The ring round a drone's nose motor fairs the hull into the propeller and must come off for work on the motor. Datum: y aft, z from the ground, mm.

- Hull sections, elliptical: y -482: half width 46, z 294 to 386; y -436: half width 75, z 277 to 413.
- It starts at y -480 and meets the neighbouring shells at y -436.
- Motor axis at z 340; bell 60 in diameter. A plate 78 in diameter turns just ahead of y -480 and may stay on the shaft during service; the propeller comes off first.
- Two fixed lugs, 10 wide, hold M3 threads at x 0, y -447. One face looks up at z 398, the other down at z 293.
- Load: airstream and handling.
- Make 40 a year, painted.

The opening comes first. At 84 mm it leaves 3 mm round the turning 78 mm plate, so the ring can be drawn forward over the plate once the propeller is off.

What surrounds it is a thin hull section with almost no load, so the skin is 1 mm. The front face, which is only a narrow lip round the opening, is 1.6 mm thick.

Two bosses, 12 mm square in plan, bear on the lugs from above and below, and so hold the ring in height. Each screw clamps 6 mm of nylon, and its head lies at the bottom of a 6.5 mm counterbore under the skin's surface.

Sintered PA12 suits the closed shape with its inward bosses, which a simple mould couldn't release. Paint matches it to the hull.

The model, in build123d:

```python
"""Nose ring."""

import math
from functools import cache
from build123d import *

CUT = Mode.SUBTRACT
LEFT, RIGHT = SIDES = (1, -1)
CLEAR = {2: 2.4, 3: 3.4, 4: 4.5}  # clearance holes by screw size
HULL = [(-482, 46, 294, 386, 2.0, 2.0), (-436, 75, 277, 413, 2.05, 2.05), (-340, 104, 249, 450, 2.2, 2.2),
        (-250, 118, 230, 473, 2.4, 2.3), (-130, 126, 216, 489, 2.9, 2.4), (0, 126, 215, 489, 3.4, 2.5),
        (140, 117, 234, 483, 3.9, 2.5), (300, 101, 274, 476, 4.4, 2.8), (450, 83, 318, 469, 4.1, 2.9),
        (590, 63, 359, 467, 3.7, 2.7), (720, 44, 393, 466, 3.1, 2.3), (840, 31, 406, 463, 2.7, 2.3), (962, 18, 414, 458, 2.4, 2.3)]
WALL = 1
NOSE = -480
FRAMES = [(-436, 368), (-225, 377), (152, 408), (305, 416), (590, 422)]  # y of each bulkhead, height of the side seam there
FIREWALL_Y, BATTERY_FRAME_Y, WING_FRAME_Y, WAIST_FRAME_Y, TAIL_FRAME_Y = (y for y, _ in FRAMES)
RING_SCREW_Y, RING_LUGS = -447, ((398, 1), (293, -1))  # face of each lug, and the way it looks
LUG_GRIP = 6
THRUST_Z, INLET_D = 340, 84


def block(x0, x1, y0, y1, z0, z1):
    return Solid.make_box(abs(x1 - x0), abs(y1 - y0), abs(z1 - z0), Plane((min(x0, x1), min(y0, y1), min(z0, z1))))


def barrel(d, start, end):
    way = Vector(end) - Vector(start)
    return Solid.make_cylinder(d / 2, way.length, Plane(start, z_dir=way))


def post(d, x, y, z0, z1):
    return barrel(d, (x, y, z0), (x, y, z1))


def lengthwise(d, x, z, y0, y1):
    return barrel(d, (x, y0, z), (x, y1, z))


def faired(rows, y):
    """The row at y, on curves through the given rows that never overshoot them."""
    rates = [[(v - u) / (b[0] - a[0]) for u, v in zip(a, b)] for a, b in zip(rows, rows[1:])]
    slopes = [rates[0], *([2 * p * q / (p + q) if p * q > 0 else 0 for p, q in zip(a, b)] for a, b in zip(rates, rates[1:])), rates[-1]]
    k = max(0, min(len(rows) - 2, sum(row[0] <= y for row in rows) - 1))
    h = rows[k + 1][0] - rows[k][0]
    t = (y - rows[k][0]) / h
    return [(1 + 2 * t) * (1 - t) ** 2 * a + t * (1 - t) ** 2 * h * p + t * t * (3 - 2 * t) * b + t * t * (t - 1) * h * q
            for a, b, p, q in zip(rows[k], rows[k + 1], slopes[k], slopes[k + 1])][1:]


def hull_row(y, inset=0):
    half, belly, back, above, below = faired(HULL, y)
    step = [inset * math.hypot(1, b - a) for a, b in zip(faired(HULL, y - 0.5), faired(HULL, y + 0.5))]
    return half - step[0], belly + step[1], back - step[2], above, below


def hull_section(y, inset=0):
    half, belly, back, above, below = hull_row(y, inset)
    steps, points = 20, []
    for k in range(steps + 1):
        across, up = math.sin(k * math.pi / steps), -math.cos(k * math.pi / steps)
        power = above if up > 0 else below
        reach = (abs(across) ** power + abs(up) ** power) ** (-1 / power)
        points.append((half * reach * across, (belly + back) / 2 + (back - belly) / 2 * reach * up))
    pace = half * math.pi / steps
    return Wire([Edge.make_spline([Vector(side * x, y, z) for x, z in points[::side]], [Vector(side * pace, 0, 0), Vector(-side * pace, 0, 0)],
                                  parameters=list(range(steps + 1)), scale=False) for side in SIDES])


@cache
def hull(inset, y0, y1):
    steps = max(6, round((y1 - y0) / 28))
    return Solid.make_loft([hull_section(y0 + (y1 - y0) * k / steps, inset) for k in range(steps + 1)])


def lug_seat(x, face, way, screw_y):
    """The boss that lies on a lug, and the counterbored hole for its screw."""
    return (block(x - 6, x + 6, screw_y - 6, screw_y + 6, face, face + way * 30),
            [post(CLEAR[3], x, screw_y, face, face + way * 30), post(6.5, x, screw_y, face + way * LUG_GRIP, face + way * 30)])


seats = [lug_seat(0, face, way, RING_SCREW_Y) for face, way in RING_LUGS]
with BuildPart() as room:
    add(hull(WALL, NOSE + 1.6, FIREWALL_Y + 2))
    add([boss for boss, _ in seats], mode=CUT)
with BuildPart() as ring:
    add(hull(0, NOSE, FIREWALL_Y))
    add(room.part, mode=CUT)
    add(lengthwise(INLET_D, 0, THRUST_Z, NOSE - 1, NOSE + 3), mode=CUT)
    add([hole for _, holes in seats for hole in holes], mode=CUT)

result = ring.part
```
